Each arm of a folding drone swings into a half-round cradle. This part closes over the open side and holds the arm there. Positions are from the arm's axis, seen along it.

- The arm is round there, 23 mm in radius. Pressing it home takes 800 N, adjustable to take up play.
- The part hinges on a fixed 5 mm pin, 34 mm below the axis, between two lugs with 14 mm between them. It must open about 120°, and stop there against the outside of the cradle, which is 28 mm in radius.
- It carries a hand lever 13.1 mm wide on an M5 screw, 35 mm from the axis and 30° from the vertical. The lever hooks on a fixed pin 34 mm above the axis.
- A 3 mm detent pin passes through part and lever, 37.5 mm from the axis and 15.5° from the vertical.
- Up to 26 mm long along the arm, the length of the pins.
- Vibration, dust, chemical spray.
- 20,000 a year.

The shape is a half ring with an eye at one end and a forked ear at the other, and 20,000 a year justify a die. I cast it in A380, with one slide for the lever's slot, and drill the holes in a jig.

The band is 26 mm wide and lies on the arm's 23 mm radius, easing to 23.5 mm at its edges so that they don't dig in. At its back a boss takes an M6 set screw, which takes up the play and sets the 800 N.

Pin and lever each hold half of that. The bending at the boss is 400 N × 34 mm = 13.6 N m. Counting only the 14 mm of metal beside the screw, 8 mm deep, that is about 90 MPa, within what A380 bears.

The eye is 13.1 mm wide and fits between the lugs. The ear's slot is 14 mm wide, leaving room for a spring washer on each side of the lever. The detent hole lines up only when the lever is shut.

CAD program (CadQuery, mm):

```python
"""Lock strap."""

import math
import cadquery as cq

X, Z = cq.Vector(1, 0, 0), cq.Vector(0, 0, 1)


def slope(angle):
    return math.tan(math.radians(angle))


def polar(r, angle, about=(0, 0)):
    return about[0] + r * math.cos(math.radians(angle)), about[1] + r * math.sin(math.radians(angle))


TONGUE_R = 23
BAND_HALF = 13
BAND_R = 28
SLOT_HALF = 7
LUG_Z, LUG_R, LATCH_PIN_D = 34, 5.6, 5
LEVER_R, LEVER_ANGLE = 35, 30
STRAP_EYE = polar(LUG_Z, 270 - LEVER_ANGLE)
STRAP_BACK = 31  # a set screw here takes up all play, and is set to press the arm home with 800 N
SAFETY_R = 37.5
SAFETY_ANGLE = 15.5
SAFETY_D = 3
LEVER_HALF = SLOT_HALF - 0.45


def outline(sketch, points, grow=0):
    """A closed wire through (u, v) or (u, v, corner radius), offset outward by grow."""
    spots = [cq.Vector(p[0], p[1]) for p in points]
    hand = math.copysign(1, sum(a.cross(b).z for a, b in zip(spots, spots[1:] + spots[:1])))
    for k, spot in enumerate(spots):
        come = (spot - spots[k - 1]).normalized()
        go = (spots[(k + 1) % len(spots)] - spot).normalized()
        half_turn = math.atan2(come.cross(go).z, come.dot(go)) * hand / 2
        out = (come + go).normalized().cross(Z) * hand
        corner = spot + out * (grow / math.cos(half_turn))
        r = points[k][2] + grow if len(points[k]) > 2 else 0
        start = corner - come * (r * math.tan(half_turn))
        sketch = sketch.lineTo(start.x, start.y) if k else sketch.moveTo(start.x, start.y)
        if r:
            middle = corner - out * (r / math.cos(half_turn) - r)
            end = corner + go * (r * math.tan(half_turn))
            sketch = sketch.threePointArc((middle.x, middle.y), (end.x, end.y))
    return sketch.close()


def prism(points, half, draft):
    """An outline in (y, z), extruded along x to both sides with draft."""
    wires = [
        outline(cq.Workplane("YZ", origin=(x, 0, 0)), points, -abs(x) * slope(draft)).val()
        for x in (-half, 0, half)
    ]
    return cq.Workplane(obj=cq.Solid.makeLoft(wires, True))


def cone(at, d, half, draft):
    """A round boss at (y, z), extruded along x to both sides with draft."""
    end_r = d / 2 - half * slope(draft)
    return (
        cq.Workplane("YZ", origin=(-half, *at))
        .circle(end_r)
        .workplane(offset=half)
        .circle(d / 2)
        .workplane(offset=half)
        .circle(end_r)
        .loft(ruled=True)
    )


def lever_slot():
    height = 80 - BAND_R
    grow = height * slope(1.5)
    return (
        cq.Workplane("XY", origin=(0, 0, BAND_R))
        .rect(2 * SLOT_HALF, 28)
        .workplane(offset=height)
        .rect(2 * (SLOT_HALF + grow), 28 + 2 * grow)
        .loft(ruled=True)
    )


def lock_strap_casting():
    """Its lever ear points along z."""
    band = [
        (0, TONGUE_R), (-BAND_HALF, TONGUE_R + 0.5), (-BAND_HALF, BAND_R - 0.4, 1),
        (-6, BAND_R - 0.1), (-5, BAND_R + 1.8), (0, BAND_R + 2), (5, BAND_R + 1.8),
        (6, BAND_R - 0.1), (BAND_HALF, BAND_R - 0.4, 1), (BAND_HALF, TONGUE_R + 0.5),
    ]
    strap = outline(cq.Workplane("XY"), band).revolve(360, (0, 0, 0), (1, 0, 0))
    open_side = prism([(-0.6, -40), (40, -40), (40, 40), (-0.6, 40)], 15, -1.5)
    strap = strap.cut(open_side.rotate((0, 0, 0), X.toTuple(), -LEVER_ANGLE))

    ear = [(-10, 25), (8, 25.5), (13, 35, 4), (12.5, LEVER_R + LUG_R, 3.5), (-5.5, LEVER_R + LUG_R, 5)]
    strap = strap.union(prism(ear, BAND_HALF - 0.2, 1.5))

    back = [
        (-24.7, 8), (-20.5, 16.5), (-STRAP_BACK, 10, 14),
        (-STRAP_BACK, -10, 14), (-20.5, -16.5), (-24.7, -8),
    ]
    strap = strap.union(prism(back, 10, 2).rotate((0, 0, 0), X.toTuple(), -LEVER_ANGLE))
    strap = strap.cut(lever_slot())

    strap = strap.union(cone(STRAP_EYE, 9.6, LEVER_HALF, 2))
    heel = [polar(10, 253, STRAP_EYE), polar(3, 0, STRAP_EYE), polar(26, 232), polar(28, 208), (*polar(37, 228), 3)]
    strap = strap.union(prism(heel, LEVER_HALF - 0.2, 2))
    for at in (STRAP_EYE, polar(32.6, 230)):
        strap = strap.cut(cone(at, 3.6, SLOT_HALF, -4))
    return strap


blank = lock_strap_casting()

pin_holes = (
    cq.Workplane("YZ")
    .pushPoints([STRAP_EYE, (0, LEVER_R)])
    .circle((LATCH_PIN_D + 0.2) / 2)
    .extrude(BAND_HALF + 1, both=True)
)
safety_hole = (
    cq.Workplane("YZ")
    .pushPoints([polar(SAFETY_R, 90 + SAFETY_ANGLE - LEVER_ANGLE)])
    .circle((SAFETY_D + 0.1) / 2)
    .extrude(BAND_HALF + 1, both=True)
)
# M6 for the set screw, through the back of the band
screw_hole = (
    cq.Workplane("XZ", origin=(0, 10 - STRAP_BACK, 0))
    .circle(6 / 2)
    .extrude(10 + 1)
    .rotate((0, 0, 0), X.toTuple(), -LEVER_ANGLE)
)

result = blank.cut(pin_holes).cut(safety_hole).cut(screw_hole)
```
